Front half of the robot's head cover, holding its face. Datum: where the ears' axis crosses the neck's.

- Rear half: meets it in the datum's upright plane, on an oval 212 mm wide, 133 up, 140 down, 3 mm thick. No light may show through.
- Domed window, radius 420 mm, crown 108 mm forward and 13 down, 2 mm thick, 151 by 190 mm, top 81 up, let in flush; round it a surround, 178 by 225 mm, top 100 up, 6.5 mm wide; its top stops 37 mm each side of the middle, to make room for the camera's window.
- Display mask: flat, bonded from behind, front face 89 mm forward.
- Camera, 52 × 7 × 5 mm, in the brow 98 up, behind an oval window of 72 × 15 × 2 mm, plugged from inside.
- Head frame: front face 82 mm forward, four screws at ±81 mm, 52 down and 38 up.
- Ear rings: 114 mm, seated 101.5 mm out.
- Neck collar: 83 mm, top 124 down; it turns past freely.

Pushes of 57 N. 150 a year for several years; only a simple aluminium tool is affordable.

Rims, bosses and rebates on both faces rule out forming, and painting a print this size each time costs labour. I mould it in ABS, with a tool that only opens and shuts.

So it all draws fore and aft, and walls and bosses have 0.8° of draft. The ear and neck cut-outs are notches that open toward the seam, where the tool's halves shut on each other without slides. The neck notch clears the collar by 2 mm.

Walls are 3 mm, but the face is 4 mm: the window's rebate takes 2.1 mm and leaves 1.9. The surround's groove is 1 mm deep. As drawn it runs on under both ends of the camera's window, and leaves a gap of up to 1.45 mm there that lets dust and cleaning water in to the camera. Before the tool is cut, the groove must stop where the surround does, 36.7 mm each side of the middle. A rim behind the opening carries the mask, and a box with 2 mm walls holds the camera, with a slot for its socket. Four 6.5 mm bosses have 2.3 mm pilot holes for tapping screws. Inside radii are 2.5 mm at the side wall and 1.5 mm at the roots.

A lip reaches 2.5 mm past the seam's plane on a 4° cone and blocks the light.

The part in CadQuery (millimetres):

```python
"""Helmet front."""

import math
import cadquery as cq

sin = lambda degrees: math.sin(math.radians(degrees))
cos = lambda degrees: math.cos(math.radians(degrees))
tan = lambda degrees: math.tan(math.radians(degrees))
SIDES = (1, -1)  # the robot's left, then its right
BOND = 0.1  # glue line
PAD = (100, 24, 3)
PAD_SQUEEZE = 0.9
PANE_T = 2
COLLAR_D = 83
HELMET = (106, 133, 140, 2.8, 2.55)
HELMET_BROW = (86, 100, 121, 3.8, 2.8)  # what the outline would come to at BROW_Y
BROW_Y, FACE_Y, FACE_Z, FACE_R, FACE_EDGE = -112, -108, -13, 420, 6
HELMET_WALL, FACE_WALL, HELMET_SEAM, HELMET_LAP, LAP_DRAFT = 3, 4, 0.4, 2.5, 4
MOULD_DRAFT = 0.8  # of the helmet's halves
FACE_CORNER, FACE_ROOT = 2.5, 1.5  # inside radii: from the face to the side wall, and to the rim, the camera's box and the bosses
OPENING = (71.5, 77, 105, 4.8, 3.2)
SURROUND = (89, 100, 125, 4.0, 3.0)
SURROUND_W = 6.5
SURROUND_SUNK = 0.9
WINDOW_LAP = 4
MASK_Y = -89
MASK_T = 1
BROW_WINDOW, BROW_WINDOW_Z = (72, 15), 98
FACE_CAMERA = (52, 7, 5)
FACE_DISPLAY = (115, 184, 4)
FACE_SLOT = (9, 6, 1)
EAR_D = 114
EAR_SEAT = 92
EAR_LEDGE, EAR_LEDGE_W = 101.5, 2  # in the helmet's front half
FACE_SCREWS = [(x, z) for x in (-81, 81) for z in (-52, 38)]
PILOT = 2.3
UPRIGHT_Y = MASK_Y + MASK_T + FACE_DISPLAY[2] + PAD[2] - PAD_SQUEEZE


def steps(first, last, count):
    return [first + (last - first) * k / (count - 1) for k in range(count)]


def oval(y, outline, grow=0):
    """One of the head's outlines, as a wire across the robot at y."""
    half, rise, drop = (size + grow for size in outline[:3])
    wire = cq.Workplane("XZ", origin=(0, y, 0))
    for high, full, way in ((rise, outline[3], 1), (drop, outline[4], -1)):
        reach = lambda angle: (abs(cos(angle)) ** full + abs(sin(angle)) ** full) ** (-1 / full)
        points = [(way * half * reach(a) * cos(a), way * high * reach(a) * sin(a)) for a in steps(0, 180, 17)]
        wire = wire.spline(points, tangents=[(0, way), (0, -way)])
    return wire.wire().val()


def helmet_loft(wall=0):
    """The front half of the helmet; the room inside runs on past the seam."""
    start, sections = -2 * HELMET_LAP if wall else HELMET_SEAM, []
    straight = -BROW_Y * tan(MOULD_DRAFT) / (HELMET[2] - HELMET_BROW[2])
    for y in steps(-start, BROW_Y, 10):
        share = straight * y / BROW_Y + (1 - straight) * max(y / BROW_Y, 0) ** 2.6
        sections.append(oval(y, [a + (b - a) * share for a, b in zip(HELMET, HELMET_BROW)], -wall * (1 + share / 6)))
    return cq.Workplane(obj=cq.Solid.makeLoft(sections))


def face_ball(depth):
    """The sphere of the face, this far under its skin."""
    return cq.Workplane("XY", origin=(0, FACE_Y + FACE_R, FACE_Z)).sphere(FACE_R - depth)


def face_layer(outer, inner, top, bottom):
    """What lies within an outline, between two depths under the face's skin."""
    prism = cq.Solid.extrudeLinear(outer, inner, cq.Vector(0, 50, 0))
    return cq.Workplane(obj=prism).intersect(face_ball(top)).cut(face_ball(bottom))


BROW_TILT = math.degrees(math.asin((BROW_WINDOW_Z - FACE_Z) / FACE_R))
BROW = cq.Plane(
    origin=(0, FACE_Y + FACE_R - (FACE_R - 1.2) * cos(BROW_TILT), FACE_Z + (FACE_R - 1.2) * sin(BROW_TILT)),
    xDir=(1, 0, 0),
    normal=(0, -cos(BROW_TILT), sin(BROW_TILT)),
)  # in the head
FACE_CAMERA_SEAT = (0, BROW.origin.y + 1.2, BROW.origin.z)


def seam_notch(plane, radius):
    """A round notch that opens toward the seam, where the mould's halves shut on each other."""
    x, y = radius * cos(LAP_DRAFT), -radius * sin(LAP_DRAFT)
    flare = 10 * tan(LAP_DRAFT)
    return (
        cq.Workplane(plane)
        .moveTo(-x, y)
        .threePointArc((0, -radius), (x, y))
        .lineTo(x + flare, y + 10)
        .lineTo(-x - flare, y + 10)
        .close()
        .extrude(60)
    )


def helmet_notches():
    """For the ears and the neck; the front half keeps a ledge for each ear."""
    bores = [(EAR_D / 2 - EAR_LEDGE_W, -4), (EAR_D / 2, EAR_LEDGE - EAR_SEAT)]
    notches = [
        seam_notch(cq.Plane(origin=(s * (EAR_SEAT + start), 0, 0), xDir=(0, 0, -s), normal=(s, 0, 0)), bore + BOND)
        for s in SIDES
        for bore, start in bores
    ]
    return [*notches, seam_notch(cq.Plane(origin=(0, 0, -HELMET[2] - 38), xDir=(1, 0, 0), normal=(0, 0, 1)), COLLAR_D / 2 + 2)]


def drafted(diameter, length):
    """A round boss or core pin on z = 0, which widens with z."""
    return cq.Solid.makeCone(diameter / 2, diameter / 2 + length * tan(MOULD_DRAFT), length)


def face_tunnel(grow, back):
    """The face's opening, from y = back forward."""
    return cq.Workplane(obj=cq.Solid.makeLoft([oval(back - depth, OPENING, grow + depth * tan(MOULD_DRAFT)) for depth in (0, 30)]))


def brow_pocket(grow):
    outline = cq.Workplane(BROW).ellipse(BROW_WINDOW[0] / 2 + grow, BROW_WINDOW[1] / 2 + grow).val()
    return cq.Workplane(obj=cq.Solid.extrudeLinear(outline, [], cq.Vector(0, -6, 0)))


def rounded(width, height, radius):
    return cq.Sketch().rect(width, height).vertices().fillet(radius)


def camera_pocket(wall):
    """For the face camera; it opens forward."""
    return (
        cq.Workplane("XZ", origin=FACE_CAMERA_SEAT)
        .workplane(offset=-FACE_CAMERA[2] - BOND - wall)
        .placeSketch(rounded(FACE_CAMERA[0] + 1 + 2 * wall, FACE_CAMERA[1] + 1 + 2 * wall, 1 + wall))
        .extrude(16, taper=-MOULD_DRAFT)
    )


def helmet_lap(grow, start, end):
    """The cone on which the halves overlap."""
    return cq.Workplane(obj=cq.Solid.makeLoft([oval(y, HELMET, grow - HELMET_WALL / 2 - y * tan(LAP_DRAFT)) for y in (start, end)]))


screws = cq.Workplane("XZ", origin=(0, UPRIGHT_Y, 0)).pushPoints(FACE_SCREWS)

room = helmet_loft(HELMET_WALL).intersect(face_ball(FACE_WALL))
room = room.faces("%SPHERE").edges().fillet(FACE_CORNER)
room = room.cut(face_tunnel(WINDOW_LAP - 1, MASK_Y - BOND)).cut(camera_pocket(2))  # rim that carries the mask, and the camera's box
room = room.cut(screws.eachpoint(lambda place: drafted(6.5, 30).moved(place), True))
roots = [edge for root in room.faces("%SPHERE").val().innerWires() for edge in root.Edges()]
room = room.newObject(roots).fillet(FACE_ROOT)

helmet = helmet_loft().intersect(face_ball(0))
helmet = helmet.faces("%SPHERE").edges().fillet(FACE_EDGE)
helmet = helmet.union(helmet_lap(0, -1, HELMET_LAP))  # lip into the rear half
helmet = helmet.cut(room)
for notch in helmet_notches():
    helmet = helmet.cut(notch)
helmet = helmet.cut(face_tunnel(0, MASK_Y + 2)).cut(camera_pocket(0))
helmet = helmet.cut(face_layer(oval(BROW_Y - 10, OPENING, WINDOW_LAP + 0.5), [], -3, PANE_T + BOND))
helmet = helmet.cut(
    face_layer(oval(BROW_Y - 10, SURROUND, 0.7), [oval(BROW_Y - 10, SURROUND, -SURROUND_W - 0.3)], -3, SURROUND_SUNK + BOND)
)
helmet = helmet.cut(brow_pocket(0.6))
helmet = helmet.cut(cq.Workplane("XZ", origin=FACE_CAMERA_SEAT).placeSketch(rounded(*FACE_SLOT)).extrude(-2 * FACE_CAMERA[2]))
helmet = helmet.cut(cq.Workplane("XZ", origin=(0, UPRIGHT_Y, 0)).pushPoints(FACE_SCREWS).circle(PILOT / 2).extrude(9))

result = helmet
```
